On the outer cheek of a robot's wrist fork, six M8 screws and two dowels on a 62 mm circle lie sunk in the floor of a round recess, 84 mm across and 5 mm deep, with an M5 thread, 13 mm deep, at its centre. Toward the tool the cheek's flat face ends 37 mm from that centre and slopes away, so the recess's rim is up to 1.2 mm lower there. They need a removable cover against dust and splashes that does not stand out past the cheek's flat face, because cables and blocks pass close by. The counterbores reach 38.5 mm from the centre, no screw head rises above the recess's floor, and the cover bears no load; 200 are made a year.

A flat disc filling the recess ends level with the cheek's flat face. Over the slope its edge shows by up to 1.2 mm, but does not pass the plane of that face. It is 5 mm thick, as deep as the recess, and 83.6 mm across, so 0.2 mm of play is left all round for paint and for lifting it out.

One countersunk M5 screw in the middle holds it, and its head ends flush too. The disc rests on the floor outside the counterbores, on a ring about 3 mm wide, and on the metal between them. At 5 mm thickness it does not dish when the screw is tightened.

I turn it from 6061-T6 bar and paint it. Both rims get a 0.5 mm chamfer in the same set-up, so that it starts easily in the recess.

The part in OpenSCAD (millimetres):

```openscad
/* Cheek cap. */

$fn = 192;

EDGE = 0.5;  // lead-in chamfer
CLEAR = 5.5; // clearance hole for M5
CAP_D = 84;
CAP_T = 5;
m = 5;
cone = round((2.24 * m + 0.2) * 10) / 10;
eps = 0.01;

// A turned disc with a chamfer on each outer corner.
module stepped(d, t) {
    r = d / 2;
    rotate_extrude()
        polygon([
            [0, 0], [r - EDGE, 0], [r, EDGE],
            [r, t - EDGE], [r - EDGE, t], [0, t]
        ]);
}

// The room that a countersunk screw takes, down from z = 0.
module countersunk(d, cone, depth) {
    r = d / 2;
    rotate_extrude()
        polygon([
            [0, eps], [cone / 2 + eps, eps], [r, r - cone / 2],
            [r, -depth], [0, -depth]
        ]);
}

difference() {
    stepped(CAP_D - 0.4, CAP_T);
    translate([0, 0, CAP_T])
        countersunk(CLEAR, cone, CAP_T + 1);
}
```
